The chassis is the lower body of a round cleaning robot and carries its units. Origin on the floor under the centre, x right, y forward, in mm.

- Wheel arms: pivot at y 58, z 35; trunnions of 28.4 at x ±102 and of 8 at x ±141.
- Caster: 4 mm stem at (0, 134); fork radius 20.6, up to z 31.6.
- Brush frame: 3 mm pins at y 55, z 20, x −24.5 and 76.5; it hangs through the floor at x −86 to 100, y −16 to 43.
- Cassette: 269.4 wide, behind y −84, slides out backwards.
- Battery: 135 × 38.4 × 23, centred at (−7, 87), from below.
- Blower axis (58, −47); side brush shaft (111, 93); main board at z 46.
- Bumper: strikes the front wall at radius 163.5.
- Top shell: joint at z 72.5; screws at (±72, 130), (±92.5, −25), (±155, −50).
- Carries 3.65 kg over 15 mm sills, on damp floors.
- 60,000 a year.

So many units must line up that I make the chassis one piece. ABS, injection moulded, gives all their seats in one shot.

The floor is 3 mm thick with its underside at z 10, and the outer walls are about 2 mm. Ribs 1.1 mm thick and 9 mm high stiffen the floor between the openings. The wheel wells end at z 35, the height of the arm pivots. Each trunnion seat is therefore a half-round open at the top, and the arm drops in from above. The brush pins drop into open saddles in the same way.

The back is left open for the cassette, which runs on 2.2 mm ledges at both sides. A cross wall closes the bay in front.

For sills, two skids beside the caster and three ahead of the brush reach down to z 5. Hollow posts take the shell's screws from below. Side cores form the windows in the upright walls.

The model, in CadQuery:

```python
"""Chassis."""

import math
import cadquery as cq

DRAFT = 0.6
SHELL_WALL = 3
PILOT = {2.2: 1.75, 2.9: 2.3}  # cored holes for tapping screws
CLEAR = {2.2: 2.5, 2.9: 3.3}
BOSS = {2.2: 2.3, 2.9: 3.1}
SIDES = (1, -1)
BODY_R = 175
INNER_R = 163.5
BELLY = 10
SEAM = 72.5
FLOOR = BELLY + SHELL_WALL
LEDGE_Z = 12.2
RIM_Y = -12
SKIRT_Z = 22
VENT_ANGLES, VENT_WIDE, VENT_Z, VENT_PITCH, VENT_SLOTS, VENT_SLOT = (-11, -18.4, -25.8, -33.2), 19, 30, 3.3, 9, 1.6
SHELL_POSTS = [(s * x, y) for x, y in ((72, 130), (92.5, -25), (155, -50)) for s in SIDES]
POST_TOP, RIB_TOP = 64, 22
FLOOR_RIBS = [(-127, -60, -48, -60), (-88, -27, -48, -27), (-48, -81, -48, -27), (-75, -81, -75, -27), (-127, -81, -127, -39.5), (21.5, -81, 21.5, -29),
              (-10, 50, 62, 50), (10, 50, 10, 66), (42, 50, 42, 66), *[(s * a, b, s * c, d) for s in SIDES for a, b, c, d in ((22.8, 128, 67.8, 128), (38, 108, 38, 128))]]
CLIFFS = [((s * x, y), s * turn) for x, y, turn in ((51, 141, -20), (145, 56.8, 90)) for s in SIDES]  # at the nose, and ahead and outboard of each wheel
CLIFF_SIZE, CLIFF_Z = (11, 6), 16
EYES, EYE_Z, EYE_SIZE = (90, 36), 52, (14, 7)  # homing receiver and wall sensor, behind the bumper's band
SPEAKER, SPEAKER_R = (-103, 93), 14
BUMPER_FOOT = 18
STRIP_ANGLES = (8, 42, 73, 107, 138, 172)
BUMPER_SPRING_X, BUMPER_SPRING_Z, BUMPER_SPRING_Y = 29, 30, (143, 167.8)
WHEEL_R = 35
ARM = 58
WELL = [(101, -40, 6), (152.5, -40, 6), (152.5, 50.5, 6), (141.6, 50.5, 1.5), (141.6, 77, 6), (101, 77, 6)]
WELL_EARS = [(112, -43.3), (142, -43.3), (132, 80.3)]
CASTER = (0, 134)
STEM_D = 4
STEM_BOSS = 42
FORK_TOP = 29.5
CASTER_WELL_R = 22
CASTER_WELL_TOP = FORK_TOP + 4.5
SKID_Z, NOSE_SKIDS, BRUSH_SKIDS = 5, (-26, 26), (-45, 0, 45)  # they lift the body on to a sill of 15, ahead of the caster and of the brush
TUNNEL_X = (-66, 99)
BRUSH_PIVOT = (55, 20)
BRUSH_ARMS = (-18, 70)
STOP_X = -58.5
MOUTH = (-14, 31)
OPENING = (48, 18)
SIDE_BRUSH = (111, 93)
SIDE_RIM = 32.6
SIDE_EARS = [(16, -4.2), (-37.3, 21.9), (-13.5, -14.4)]
BLOWER, BLOWER_R, BLOWER_Z, BLOWER_LID, BLOWER_EARS, EXHAUST_Y = (58, -47), 31, (15.8, 43.5), 46.3, [(24, -27), (95, -45)], -59
OUTLET = (24, 60.5)
OUTLET_SIZE = (44, 11)
BAY, BAY_TOP, HATCH_SCREWS = (-76, 62, 67.3, 106.7), 35, [(-82, 87), (68, 87)]
BOARD_Z = 46
BOARD_HOLES = [(55, 73), (-55, 73), (55, 101), (-55, 101), (-12, 134)]
BULKHEAD, BAY_X, LEDGE_X = -82, 135.2, 110
LINK = (-86, 62)
LINK_SIZE = (17, 6)


def polar(r, angle, at=(0, 0)):
    return at[0] + r * math.cos(math.radians(angle)), at[1] + r * math.sin(math.radians(angle))


def shifted(points, by):
    return [(x + by[0], y + by[1]) for x, y in points]


def lean(height, draft=DRAFT):
    """How far a drafted face moves over that height."""
    return height * math.tan(math.radians(draft))


def draft_for(height, draft):
    """Walls up to 3 high go without the usual draft."""
    return 0 if height <= 3.001 and abs(draft) == DRAFT else draft


def grown(size, by):
    return size[0] + 2 * by, size[1] + 2 * by


def poly(plane, *corners):
    """A polygon on a workplane; a third number rounds that corner."""
    points, runs = [cq.Vector(*c[:2]) for c in corners], []
    for before, at, after, corner in zip(points[-1:] + points[:-1], points, points[1:] + points[:1], corners):
        if len(corner) == 2:
            runs.append([at])
            continue
        r, a, b = corner[2], (before - at).normalized(), (after - at).normalized()
        half = a.getAngle(b) / 2
        reach = r / math.tan(half)
        runs.append([at + a * reach, at + (a + b).normalized() * (r / math.sin(half) - r), at + b * reach])
    path = plane.moveTo(runs[-1][-1].x, runs[-1][-1].y)
    for start, *arc in runs:
        path = path.lineTo(start.x, start.y)
        if arc:
            path = path.threePointArc(*arc)
    return path.close()


def turned(*profile, places=((0, 0),)):
    """A profile of (radius, z) turned about the upright through each place."""
    solid = poly(cq.Workplane("XZ"), *profile).revolve(360, (0, 0, 0), (0, 1, 0)).val()
    return cq.Workplane().pushPoints(list(places)).eachpoint(lambda loc: solid.moved(loc))


def disc(r, places, start, end, draft=DRAFT):
    """Round pins; they narrow from start to end by the draft."""
    height = abs(end - start)
    tip = r - lean(height, draft_for(height, draft))
    return turned((0, start), (r, start), (tip, end), (0, end), places=places)


def plate(size, at, start, end, r=0, angle=0, draft=DRAFT):
    """A block about its middle, with round corners; it narrows from start to end by the draft."""
    height = abs(end - start)
    draft = draft_for(height, draft)
    if draft < 0:  # drawn from its wide end
        grow = lean(height, -draft)
        size, r, start, end = grown(size, grow), r and r + grow, end, start
    sketch = cq.Sketch().rect(*size, angle=angle)
    if r:
        sketch = sketch.vertices().fillet(r).reset()
    return cq.Workplane("XY", origin=(*at, start)).placeSketch(sketch).extrude(end - start, taper=abs(draft))


def rect(x0, x1, y0, y1, start, end, r=0, grow=0, draft=DRAFT):
    size = (abs(x1 - x0) + 2 * grow, abs(y1 - y0) + 2 * grow)
    return plate(size, ((x0 + x1) / 2, (y0 + y1) / 2), start, end, r, 0, draft)


def bosses(body, places, root, tip):
    """Screw bosses that rise from a wall to their tip, cored from the tip, with a lead-in."""
    r, deep = PILOT[2.9] / 2, tip - root
    core = turned((0, tip), (r + 0.3, tip), (r, tip - 0.4), (r - max(0.1, lean(deep)), root), (0, root), places=places)
    return body.union(disc(BOSS[2.9], places, tip, root - 0.5, -DRAFT)).cut(core)


def pillars(body, places, floor, under, tip):
    """Tall screw bosses, cored from the underside of the floor as well."""
    body = body.union(disc(3.6, places, tip, floor - 0.5, -DRAFT))
    return body.cut(disc(2.4, places, under, tip - 13)).cut(disc(PILOT[2.9] / 2, places, tip, tip - 11, 0.5))


def radial(angle, shape):
    """A shape drawn toward +x, turned to an angle round the robot."""
    return shape.rotate((0, 0, 0), (0, 0, 1), angle)


SLEEVE_R = 14.2
STUB_R = 4


def well(grow):
    """The corners of the wheel well's outline, grown all round."""
    return [(x + (grow if x > WELL[0][0] else -grow), y + (grow if y > WELL[0][1] else -grow), r + (grow if r == 6 else -grow)) for x, y, r in WELL]


def behind(y):
    """All that lies behind a cross wall, which is at y at the top and leans back below."""
    return cq.Workplane("YZ", origin=(-200, 0, 0)).polyline([(-200, 0), (y - lean(SEAM), 0), (y, SEAM), (-200, SEAM)]).close().extrude(400)


def vent_slots():
    """Four fields of slots in the right and left walls."""
    slots = cq.Workplane("YZ", origin=(-BODY_R - 2, 0, 0))
    for a in VENT_ANGLES:
        rows = [(polar(BODY_R, a)[1], VENT_Z + k * VENT_PITCH) for k in range(VENT_SLOTS)]
        slots = slots.pushPoints(rows).rect(polar(VENT_WIDE, a)[0], VENT_SLOT)
    return slots.extrude(2 * (BODY_R + 2)).cut(cq.Workplane("XY").circle(BODY_R - 2.8).extrude(SEAM))


def front_holes():
    """For the bumper's springs and the homing receiver."""
    holes = cq.Workplane("XZ", origin=(0, 155, 0)).pushPoints([(s * BUMPER_SPRING_X, BUMPER_SPRING_Z) for s in SIDES]).circle(3.8)
    return holes.pushPoints([(0, EYE_Z)]).rect(*grown(EYE_SIZE, 0.1)).extrude(155 - INNER_R - 2)


def bulkhead_window(size, at):
    return cq.Workplane("XZ", origin=(at[0], BULKHEAD + 3.5, at[1])).rect(*size).extrude(5.5)


def hatch_outline(start, end, grow=0):
    return rect(HATCH_SCREWS[0][0] - 4.5, HATCH_SCREWS[1][0] + 4.5, BAY[2] - 1.6, BAY[3] + 1.6, start, end, 5 + grow, grow)


SADDLES = [(BRUSH_ARMS[0] - 6.5, BRUSH_PIVOT[0]), (BRUSH_ARMS[1] + 6.5, BRUSH_PIVOT[0])]
SADDLE_TOP, SADDLE_SCREW, SPRUE_Y = BRUSH_PIVOT[1] + 1.6, -5.5, 49

STRIP_BOSS = BUMPER_FOOT + 8.5

outside = turned((0, BELLY), (154, BELLY), (INNER_R - 0.6, 17), (INNER_R, SEAM), (0, SEAM))
outside = outside.union(turned((0, BELLY), (BODY_R - 8, BELLY), (BODY_R - 0.55, SKIRT_Z, 8), (BODY_R, SEAM), (0, SEAM)).intersect(behind(RIM_Y)))
inside = turned((0, FLOOR), (153.8, FLOOR), (INNER_R - 2.5, 18.6), (INNER_R - 1.9, SEAM), (0, SEAM))
inside = inside.union(turned((0, FLOOR), (BODY_R - 9.2, FLOOR), (BODY_R - 2.6, SKIRT_Z + 0.6, 6), (BODY_R - 2, SEAM), (0, SEAM)).intersect(behind(RIM_Y - 2)))
chassis = outside.cut(inside)

# bay for the cassette
chassis = chassis.union(rect(-BAY_X - 1.4, BAY_X + 1.4, BULKHEAD - 12, BULKHEAD + 1.4, SEAM, BELLY, draft=-DRAFT))
chassis = chassis.cut(rect(-BAY_X, BAY_X, -220, BULKHEAD, SEAM, LEDGE_Z))
chassis = chassis.cut(rect(-LEDGE_X, LEDGE_X, -200, BULKHEAD - 0.7, BELLY, FLOOR))
chassis = chassis.cut(bulkhead_window(grown(OPENING, 3.4), MOUTH).edges("|Y").fillet(6))
chassis = chassis.cut(bulkhead_window(OUTLET_SIZE, OUTLET).edges("|Y").fillet(3))
chassis = chassis.cut(bulkhead_window(grown(LINK_SIZE, 0.1), LINK))

# wheel wells, with the lower seats of the arms' trunnions
height = WHEEL_R - BELLY
spread = lean(height)
ears = (
    cq.Workplane("XY", origin=(0, 0, BELLY))
    .pushPoints([(x, y - math.copysign(0.6, y)) for x, y in WELL_EARS])
    .slot2D(1.2 + 2 * (3.6 + spread), 2 * (3.6 + spread), 90)
    .extrude(height, taper=DRAFT)
)
wells = poly(cq.Workplane("XY", origin=(0, 0, BELLY)), *well(spread)).extrude(height, taper=DRAFT).union(ears).intersect(outside)
chassis = chassis.union(wells).union(wells.mirror("YZ"))
rooms = (
    poly(cq.Workplane("XY", origin=(0, 0, WHEEL_R)), *well(-2)).extrude(FLOOR - WHEEL_R, taper=DRAFT)
    .union(poly(cq.Workplane("XY", origin=(0, 0, BELLY)), *well(-2.6)).extrude(SHELL_WALL).intersect(rect(0, 200, -50, 54, BELLY, FLOOR)))
    .union(cq.Workplane("YZ", origin=(WELL[0][0] - 1, ARM, WHEEL_R)).circle(SLEEVE_R + 0.15).extrude(5))
    .union(cq.Workplane("YZ", origin=(WELL[4][0] - 4, ARM, WHEEL_R)).circle(STUB_R + 0.12).extrude(6))
    .union(disc(PILOT[2.9] / 2, WELL_EARS, WHEEL_R, WHEEL_R - 10, 0.5))
    .union(disc(2.2, WELL_EARS, BELLY, WHEEL_R - 12))
)
chassis = chassis.cut(rooms).cut(rooms.mirror("YZ"))

# opening and pivot saddles of the brush frame
chassis = chassis.cut(rect(TUNNEL_X[0], TUNNEL_X[1] + 1.6, -17, 43, BELLY, FLOOR)).cut(rect(-87, -61, -17, 50, BELLY, FLOOR))
chassis = chassis.cut(rect(STOP_X - 3.5, MOUTH[0] + 31, -25, -16, LEDGE_Z, FLOOR))  # the frame's stop lands here
for x, y in SADDLES:
    chassis = (
        chassis.union(rect(x - 4, x + 4, y + SADDLE_SCREW - 3.2, y + 3.6, SADDLE_TOP, FLOOR - 0.5, 1, draft=-DRAFT))
        .cut(cq.Workplane("YZ", origin=(x - 5, y, BRUSH_PIVOT[1] + 2.4)).slot2D(8, 3.2, 90).extrude(10))
        .cut(disc(PILOT[2.9] / 2, [(x, y + SADDLE_SCREW)], SADDLE_TOP, FLOOR - 0.5, 0.5))
        .cut(rect(x - 2.3, x + 2.3, y - 2.6, y + 1.9, BELLY, BRUSH_PIVOT[1] - 3.4, 0.5))
    )

# battery bay, with the hatch's rebate and the board's posts
chassis = chassis.union(hatch_outline(FLOOR, FLOOR + 2, 2))
chassis = chassis.union(rect(*BAY, FLOOR, BAY_TOP + 2, 4, 2))
chassis = chassis.cut(hatch_outline(BELLY, BELLY + 2, 0.2))
chassis = chassis.cut(rect(*BAY, BELLY + 2, BAY_TOP, 2))
chassis = chassis.cut(plate((22, 13), (BAY[0] + 12.5, 87), BAY_TOP, BAY_TOP + 2, 2))  # for the battery's lead
chassis = chassis.union(disc(BOSS[2.9], HATCH_SCREWS, FLOOR, 22.5))
chassis = chassis.cut(disc(PILOT[2.9] / 2, HATCH_SCREWS, BELLY + 2, 20.5, 0.5))
chassis = bosses(chassis, BOARD_HOLES[:4], BAY_TOP + 2, BOARD_Z)

# caster well
r, top = CASTER_WELL_R, CASTER_WELL_TOP
chassis = chassis.union(turned((0, FLOOR), (r + 1.9, FLOOR), (r + 1.65, top, 3), (4.2, top), (4.1, STEM_BOSS), (0, STEM_BOSS), places=[CASTER]))
chassis = chassis.cut(turned((0, BELLY), (r, BELLY), (r - 0.25, top - 2.2, 1), (STEM_D / 2 + 0.06, top - 2.2), (STEM_D / 2 + 0.17, STEM_BOSS), (0, STEM_BOSS), places=[CASTER]))
chassis = bosses(chassis, BOARD_HOLES[4:], top, BOARD_Z)

# skids
nose_skid = [(112, BELLY + 1), (126, SKID_Z, 8), (138, SKID_Z, 8), (153, BELLY + 1)]
brush_skid = [(45.8, BELLY + 1), (46, SKID_Z, 1), (SPRUE_Y + 3, SKID_Z, 4), (66, BELLY + 1)]
for profile, places in ((nose_skid, NOSE_SKIDS), (brush_skid, BRUSH_SKIDS)):
    for x in places:
        skid = poly(cq.Workplane("YZ", origin=(x - 2, 0, 0)), *profile).extrude(4)
        chassis = chassis.union(skid.intersect(rect(x - 1.3, x + 1.3, 0, 200, FLOOR, 0)))
chassis = chassis.union(disc(2, [(0, SPRUE_Y)], SKID_Z, BELLY + 0.5, -DRAFT))

# side brush drive
chassis = bosses(chassis, shifted(SIDE_EARS, SIDE_BRUSH), FLOOR, SIDE_RIM - 1.8)
chassis = chassis.cut(disc(6, [SIDE_BRUSH], BELLY, FLOOR))

# blower seat and exhaust duct
chassis = chassis.union(cq.Workplane("XY", origin=(*BLOWER, FLOOR)).circle(25.7).circle(24.2).extrude(BLOWER_Z[0] - 0.5 - FLOOR))
chassis = pillars(chassis, BLOWER_EARS, FLOOR, BELLY, BLOWER_LID)
chassis = chassis.union(rect(BLOWER[0] + BLOWER_R + 1, 128, EXHAUST_Y, EXHAUST_Y + 1.2, BLOWER_LID, FLOOR, draft=-DRAFT))

# ribs that stiffen the floor, and hollow posts for the top shell's screws
ribs = cq.Workplane("XY")
for x0, y0, x1, y1 in FLOOR_RIBS:
    ribs = ribs.add(rect(x0, x1, y0, y1, RIB_TOP, FLOOR - 0.5, 0, 0.55, -DRAFT))
chassis = chassis.union(ribs)
chassis = chassis.union(disc(5.2, SHELL_POSTS, POST_TOP, FLOOR, -DRAFT))
chassis = chassis.cut(disc(3.3, SHELL_POSTS, POST_TOP - 2, BELLY, -DRAFT))
chassis = chassis.cut(disc(CLEAR[2.9] / 2, SHELL_POSTS, POST_TOP - 2, POST_TOP))

# sensors and loudspeaker
for at, turn in CLIFFS:
    chassis = (
        chassis.union(plate(grown(CLIFF_SIZE, 1.3), at, CLIFF_Z + 2.8, BELLY, 0, turn, -DRAFT).intersect(outside))
        .cut(plate(grown(CLIFF_SIZE, 0.1), at, CLIFF_Z, CLIFF_Z + 2.8, 0, turn))
        .cut(plate(grown(CLIFF_SIZE, -1), at, CLIFF_Z, BELLY, 0, turn, -6))
    )
chassis = chassis.cut(radial(EYES[1], rect(INNER_R - 4, INNER_R + 2, -EYE_SIZE[0] / 2, EYE_SIZE[0] / 2, EYE_Z - EYE_SIZE[1] / 2, SEAM + 1, draft=-DRAFT)))
chassis = chassis.union(cq.Workplane("XY", origin=(*SPEAKER, FLOOR)).circle(SPEAKER_R + 1.7).circle(SPEAKER_R + 0.15).extrude(3))
chassis = chassis.cut(disc(1.4, [SPEAKER, *[polar(r, 360 * k / n, SPEAKER) for r, n in ((5, 6), (10, 12)) for k in range(n)]], BELLY, FLOOR))

# seats of the bumper's springs, and room for its bosses
back = BUMPER_SPRING_Y[0]
for x in (s * BUMPER_SPRING_X for s in SIDES):
    seat = rect(x - 5.2, x + 5.2, back - 1.3, back + 8, BUMPER_SPRING_Z + 5, FLOOR, draft=-DRAFT)
    chassis = chassis.union(seat.cut(rect(x - 3.9, x + 3.9, back - 0.08, back + 9, BUMPER_SPRING_Z + 5, FLOOR)))
chassis = chassis.cut(front_holes())
for a in STRIP_ANGLES:
    chassis = chassis.cut(radial(a, rect(INNER_R - 6.2, INNER_R + 20, -9, 9, BELLY - 1, STRIP_BOSS + 1)))
chassis = chassis.cut(vent_slots())

result = chassis
```
